Please design the ballast for a tray-carrying robot. Twelve equal pieces are stacked on the rear of its chassis, at least 15 kg together, with their middle at least 145 mm behind the robot's centre. The battery rests on the stack, which may be up to 100 mm high.

From the robot's centre, x sideways and y rearward:

- The chassis plate below ends at radius 213 mm; the shell leaves room to 228 mm.
- The drives need everything forward of y 76.
- Hexagonal pillars, 17 mm across flats, stand at x ±126.4, y 106.
- Two M10 castor stems stand 7 mm out of the chassis at x ±108, y 160.
- Two M6 screws from the battery's clamp pass down at x ±101, y 128.

It is dry inside, but the robot vibrates on tiles. 1,440 pieces a year.

Ballast wants dense, cheap material, so each piece is a flat plate of 8 mm mild steel, laser cut and powder coated. Twelve make 96 mm bare. A coat of about 0.08 mm on each of their 24 faces brings that to 98 mm, so the sheet may measure 8.15 mm at most if the stack is to stay within 100 mm. Ordinary 8 mm sheet can be about 0.3 mm over, which would make 101.5 mm, so the order must state this limit and each sheet is measured before it is cut. Each weighs 220 cm2 x 0.8 cm x 7.85 g/cm3 = 1.38 kg, so the stack comes to 16.6 kg, and one person can lay the plates in singly.

The rear edge follows the chassis plate's 213 mm radius, which puts the steel as far back as it is supported. The front edge is straight at y 110, and the plate is 256 mm wide. Its middle then lies 156 mm behind the centre. Square front corners would run into the pillars, so they are cut off by 22 mm.

Two 14 mm holes clear the castor stems. Only the lowest plate needs them, but one shape for all twelve avoids a mix-up. Two 6.6 mm holes let the clamp's screws hold the whole stack down.

The part in FreeCAD (millimetres):

```python
"""Counterweight."""

import math
import FreeCAD as App
import Part
from FreeCAD import Vector

CLEAR = {3: 3.4, 4: 4.5, 5: 5.5, 6: 6.6, 8: 9}
PLATE_R = 213
PLATE_T = 8
CASTOR_R, CASTOR_ANGLES = 193, (-66, -114, 56, 124)  # as far out as their forks can swing inside the shell's lower rim
WEIGHT_W = 256
WEIGHT_Y = 110
WEIGHT_HOLE = 14
WEIGHT_CHAMFER = 22
CLAMP_Y = 128
CLAMP_SCREW_X = 101


def polar(radius, degrees):
    return radius * math.cos(math.radians(degrees)), radius * math.sin(math.radians(degrees))


def sides(x, y):
    return [(x, y), (-x, y)]


def castor_spots():
    return [polar(CASTOR_R, angle) for angle in CASTOR_ANGLES]


def upright_edges(shape):
    return [e for e in shape.Edges if e.BoundBox.ZLength > PLATE_T / 2]


plate = Part.makeBox(WEIGHT_W, PLATE_R, PLATE_T, Vector(-WEIGHT_W / 2, WEIGHT_Y, 0))
plate = plate.common(Part.makeCylinder(PLATE_R, PLATE_T))
corners = [e for e in upright_edges(plate) if e.CenterOfMass.y < WEIGHT_Y + 1]
plate = plate.makeChamfer(WEIGHT_CHAMFER, corners)  # clear of the pillars
plate = plate.makeFillet(3, upright_edges(plate))

holes = []
for x, y in castor_spots()[2:]:  # room for the rear castors' stems
    holes.append(Part.makeCylinder(WEIGHT_HOLE / 2, PLATE_T + 2, Vector(x, y, -1)))
for x, y in sides(CLAMP_SCREW_X, CLAMP_Y):
    holes.append(Part.makeCylinder(CLEAR[6] / 2, PLATE_T + 2, Vector(x, y, -1)))

result = plate.cut(holes)
Part.show(result)
```
